In each finger of a robotic hand, a stainless M4 x 0.7 screw moves a nut that pushes the finger closed through a loose slider lying on top of it. The nut travels 10.9 mm in an aluminium pocket 10.2 mm wide with 1.55 mm corner radii. Measured from the screw's axis, the pocket's floor is 3.35 mm in front and a coil spring lies 3.6 mm behind. With the finger open, the slider's underside stands 5.3 mm above the pocket's lower end, which serves as the open stop. The push reaches 217 N and the screw's torque 78 mN m; all runs in grease, indoors, and 1,200 are needed a year.

The nut slides on a stainless screw under load, so it is phosphor bronze. It is a plain block, milled from both sides and tapped in a jig.

It must not turn with the screw. The block is 10.1 mm wide and 6.6 mm deep, which leaves 0.05 mm to the pocket's floor and to each side. An edge 5 mm from the axis then meets the floor with 78 / 5 = 16 N, so no key is needed. The back clears the spring by 0.3 mm.

Its height is 5.2 mm, threaded right through: 7.4 turns with about 31 mm² of flank, so 217 N gives 7 MPa. That height leaves 0.1 mm under it in the open position, taken up when the nut is run against the stop. The lower corners have a 1.6 mm radius, just over the pocket's 1.55 mm, so the flat end lands and the corners do not wedge.

The part in OpenSCAD (millimetres):

```openscad
// Drive nut. The pocket's floor keeps it from turning, and the pocket's lower end is the finger's open stop.
//
// Drawn with the finger open. The origin is on the finger's knuckle axis, x points to the pocket's floor and z up along the screw:
// the screw's axis is at x = 0.5, the pocket's lower end at z = -35.

$fn = 96;

CHANNEL_WIDTH = 10.2;
SCREW_D = 4;
SCREW_X = 0.5;
NUT_DEPTH = 6.6;
NUT_PLAY = 0.05;
NUT_BOTTOM = -34.9;
NUT_TOP = -29.7;
BOTTOM_R = 1.6;
TOP_R = 0.5;
eps = 0.01;

half = CHANNEL_WIDTH / 2 - NUT_PLAY;

// Extrudes a (y, z) sketch.
module along_x(x0, x1) {
    translate([x0, 0, 0])
        rotate([90, 0, 90])
            linear_extrude(x1 - x0)
                children();
}

module outline() {
    hull()
        for (side = [-1, 1]) {
            translate([side * (half - BOTTOM_R), NUT_BOTTOM + BOTTOM_R])
                circle(BOTTOM_R);
            translate([side * (half - TOP_R), NUT_TOP - TOP_R])
                circle(TOP_R);
        }
}

difference() {
    along_x(SCREW_X - NUT_DEPTH / 2, SCREW_X + NUT_DEPTH / 2)
        outline();
    translate([SCREW_X, 0, NUT_BOTTOM - eps])
        cylinder(d = SCREW_D, h = NUT_TOP - NUT_BOTTOM + 2 * eps);
}
```
